A small linear motor moves a track of two facing magnet rows. Each row is bonded to one of these parts, which returns its flux. One design serves both rows: 600 a year.

Sizes are from the middle of the spacer's 6 × 84 mm face.

- **Magnets:** eight, 13 × 10.4 × 2.7 mm, alternating at 10.5 mm pitch along the length. They lie 9 to 22 mm to one side.
- **Field and pull:** about 0.69 T in the gap; the rows attract with about 200 N.
- **Spacer:** 11 mm high, with M2 threads on its centreline at ±10.5 and ±31.5 mm.
- **Track screws:** three M2.5, at 0 and ±21 mm, pass through to the carriage. Their 4.5 mm heads stand 1.2 mm out of the spacer.
- **Room:** 18 mm from carriage seat to fixed wall, for both parts, spacer and running clearance. Sideways, −3.2 to +23 mm.
- **Mass:** low, since it moves.
- **Surroundings:** clean-room air, isopropanol.

Flux decides the material and thickness. Half a pole's flux turns each way, so 3 mm of mild steel S235 carries 0.69 × 5.25 / 3 = 1.2 T; 2 mm would carry 1.8 T, close to saturation. Behind the end magnets all the flux goes one way and the steel saturates, which I accept.

Two 3 mm irons and the spacer make 17 mm, which leaves 1 mm to the fixed wall. The M2 heads therefore sink into counterbores 2.1 mm deep. Three plain 4.8 mm holes clear the track screws' heads.

A groove 6 mm wide and 0.8 mm deep, between spacer and magnets, saves 3 g an iron. The pull bends the 2.2 mm left there: 200 × 12.5 / (84 × 2.2² / 6) = 37 MPa, which is low for this steel.

The holes are symmetrical along the length, so the same iron turns over for the other row. It is milled from flat bar, ground on both faces for flat seats, and nickel plated against rust.

The model, in FreeCAD:

```python
"""Back iron. The origin is in the middle of the face that lies on the spacer."""

import FreeCAD as App
import Part
from FreeCAD import Vector

LENGTH = 84
END = LENGTH / 2
TRACK_W = 25
IRON_T = 3
IRON_GROOVE = 0.8
SPACER_W = 6
POLE = 10.5
MAGNET_W = 13
GROOVE_W = TRACK_W - SPACER_W - MAGNET_W
TRACK_Z, IRON_Z = [-2 * POLE, 0, 2 * POLE], [POLE * i for i in (-3, -1, 1, 3)]
BACK = Vector(0, 1, 0)
# face, places, d, depth, bore
IRON_HOLES = {
    "iron screws": (BACK, [Vector(0, IRON_T, z) for z in IRON_Z], 2.2, IRON_T, (4.1, 2.1)),
    "track screws": (BACK, [Vector(0, IRON_T, z) for z in TRACK_Z], 4.8, IRON_T, None)}


def drill(part, table):
    """Cuts a table of holes in the part being built."""
    for face, places, d, depth, bore in table.values():
        for p in places:
            part = part.cut(Part.makeCylinder(d / 2, depth, p, face * -1))
            if bore:
                part = part.cut(Part.makeCylinder(bore[0] / 2, bore[1], p, face * -1))
    return part


iron = Part.makeBox(TRACK_W, IRON_T, LENGTH, Vector(-SPACER_W / 2, 0, -END))
iron = iron.cut(Part.makeBox(GROOVE_W, IRON_GROOVE, LENGTH, Vector(SPACER_W / 2, 0, -END)))
iron = drill(iron, IRON_HOLES)

result = iron
Part.show(result)
```
